Between motor and crank of a small flapping drive runs an intermediate shaft, and this gear takes its torque to the crank's wheel. Measure heights from the underside of the frame plate above.

- Wheel: acetal, 64 teeth, module 0.5, 20 degrees, no profile shift, between heights -4 and -1; its axis is 24 away.
- Reduction: 2 to 1.
- Shaft: 3 mm, ending at -11, with a flat 1.1 from its axis from -4 down to the end.
- The gear goes on from below, once the shaft is in its bearings, and must come off again without force on them.
- Torque: 0.06 N m with the motor stalled; 0.04 N m, reversing, within each beat. No slip is allowed.
- Speed: up to 3,600 rpm, unlubricated.
- Two are made each year.

Because the shaft is already in its small bearings, a press fit is ruled out: it would push through the balls. The gear slides on with a 3.02 mm bore, and an M2 set screw bears on the shaft's flat.

That screw needs metal around it. Below the teeth is a hub 8 mm across and 4 mm long, whose 2.5 mm wall gives about six turns of thread. The hub lies where the flat is, so the teeth stay whole.

Half of 64 gives 32 teeth, 17 mm across the tips and 3 mm wide, level with the wheel. At stall the tooth force is 60 / 8 = 7.5 N, a root stress of about 7.5 / (3 × 0.5 × 0.36) = 14 MPa. Brass carries that easily, runs dry on acetal and holds a small thread. The blank is turned and reamed, then hobbed on its bore.

The model, in build123d:

```python
"""Lay gear; z = 0 is the underside of its teeth, at height -4."""

import math
from build123d import *

PRESS = 0.02  # despite its name, the play of the sliding bore on the shaft
MODULE, BACKLASH, GEAR_W = 0.5, 0.05, 3
LAY_GEAR_Z = 32
AXLE_D = 3
GEAR_HUB_D, GEAR_HUB_L = 8, 4  # the hub below the teeth
DOWN = (Align.CENTER, Align.CENTER, Align.MAX)


def side(radius, angle, z):
    """A place on a round piece, facing outward."""
    return Rot(0, 0, angle) * Pos(radius, 0, z) * Rot(0, 90, 0)


def tip_diameter(teeth, shift=0):
    return MODULE * (teeth + 2 + 2 * shift)


def gear_outline(teeth, shift=0):
    """Involute teeth, 20 degrees, with one tooth on +x."""
    pressure = math.radians(20)
    pitch, tip = MODULE * teeth / 2, tip_diameter(teeth, shift) / 2
    base, root = pitch * math.cos(pressure), tip - 2.25 * MODULE
    half = (MODULE * (math.pi / 2 + 2 * shift * math.tan(pressure)) - BACKLASH) / (2 * pitch) + math.tan(pressure) - pressure

    def flank(r, tooth, way):
        roll = math.acos(min(base / r, 1))
        angle = 2 * math.pi * tooth / teeth + way * (half - math.tan(roll) + roll)
        return r * math.cos(angle), r * math.sin(angle)

    with BuildSketch() as outline:
        with BuildLine():
            for k in range(teeth):
                for way in (-1, 1):
                    ThreePointArc(*[flank(r, k, way) for r in (root, pitch + shift * MODULE, tip)])
                RadiusArc(flank(tip, k, -1), flank(tip, k, 1), -tip)
                RadiusArc(flank(root, k, 1), flank(root, k + 1, -1), -root)
        make_face()
    return outline.sketch


with BuildPart() as gear:
    extrude(gear_outline(LAY_GEAR_Z), GEAR_W)
    Cylinder(GEAR_HUB_D / 2, GEAR_HUB_L, align=DOWN)
    Hole((AXLE_D + PRESS) / 2)
    with Locations(side(GEAR_HUB_D / 2, 0, -GEAR_HUB_L / 2)):
        Hole(2 / 2, GEAR_HUB_D / 2)

result = gear.part
```
